This cover closes the inboard side of a hub motor's turning rotor and carries one of its two bearings. Heights are from the rotor ring's side face, positive away from the motor.

- Ring: bore 112 H8, outside 130 mm, six M4 threads on a 60.5 mm radius.
- Bearing: 35 mm outside, 10 mm wide, from −1 to 9 mm. Its outer ring turns under the load.
- A fixed 17 mm shaft passes through, with a 21 mm circlip from 9 to 10 mm.
- Windings reach −3 mm, and the magnets in the ring's bore −2.2 mm; a fixed carrier starts at 14 mm.
- The tyre's side surrounds the ring's face: 130 mm across at 0, 132 mm at 7 mm.
- Worst load on the bearing: 850 N radial, 245 N axial. No drive torque.
- The rotor's 0.5 mm air gap must keep 0.3 mm.
- Damp floors and disinfectant.
- 600 a year.

The air gap decides this part. Bearing seat and ring spigot must share one axis, so I turn both in a single chucking, from aluminium 6061-T6. The spigot is 111.96 mm and 2 mm high, which leaves 1 mm to the windings and 0.2 mm to the magnets.

Because the outer ring turns under load, it needs a press fit: the seat is 34.975 mm. Aluminium outgrows the steel ring by 35 × 0.0000115 = 0.0004 mm a degree, so about 60 degrees of warming use up the whole 0.025 mm. The bearing is therefore pressed in with retaining compound, which stops the ring creeping in a warm cover and holds the 245 N when it pulls away from the lip. At 850 N it sees 850/(35 × 10) = 2.4 MPa. The bearing goes in from the motor's side and stops against a 2 mm lip. The lip's 29 mm opening clears the circlip.

The web is 6 mm thick. A conical hub rises round the seat to 11 mm, 3 mm short of the carrier. The flange is 129.6 mm across and 4 mm thick, so it fits inside the tyre's side, and six 4.5 mm holes take the screws. Black powder coat protects the outside, with the fits masked.

The model, in OpenSCAD:

```openscad
// Inner cover.

$fn = 192;

CLEAR_4 = 4.5;  // clearance hole
RING_W = 34;
RING_BORE = 112;
COVER_SCREWS = 6;
COVER_SCREW_R = 60.5;
COVER_D = 129.6;
COVER_T = 4;
SPIGOT_D = RING_BORE - 0.04;
SPIGOT_H = 2;
BEARING_OD = 35;
BEARING_LIP = 29;
INNER_BEARING_Z = -26;
COVER_SEAT_D = BEARING_OD - 0.025;
eps = 0.1;

// Places round the z axis, each turned outward.
module ring_of(radius, count) {
    for (k = [0 : count - 1])
        rotate([0, 0, k * 360 / count])
            translate([radius, 0, 0])
                children();
}

// The half section of a round piece, from [diameter, z].
module half_section(corners) {
    polygon([for (c = corners) [c[0] / 2, c[1]]]);
}

// The spigot and flange; z = 0 bears on the ring.
cover_rim = [
    [SPIGOT_D - 0.6, -SPIGOT_H],
    [SPIGOT_D, 0.3 - SPIGOT_H],
    [SPIGOT_D, 0],
    [COVER_D, 0],
    [COVER_D, COVER_T - 0.5],
    [COVER_D - 1, COVER_T]
];

module inner_cover() {
    seat = -INNER_BEARING_Z - RING_W / 2;
    difference() {
        rotate_extrude()
            half_section(concat(
                [[BEARING_OD + 1, -SPIGOT_H]],
                cover_rim,
                [
                    [54, COVER_T],
                    [46, seat + 2],
                    [BEARING_LIP, seat + 2],
                    [BEARING_LIP, seat],
                    [COVER_SEAT_D, seat],
                    [COVER_SEAT_D, 0.5 - SPIGOT_H]
                ]
            ));
        ring_of(COVER_SCREW_R, COVER_SCREWS)
            translate([0, 0, -eps])
                cylinder(d = CLEAR_4, h = COVER_T + 2 * eps);
    }
}

inner_cover();
```
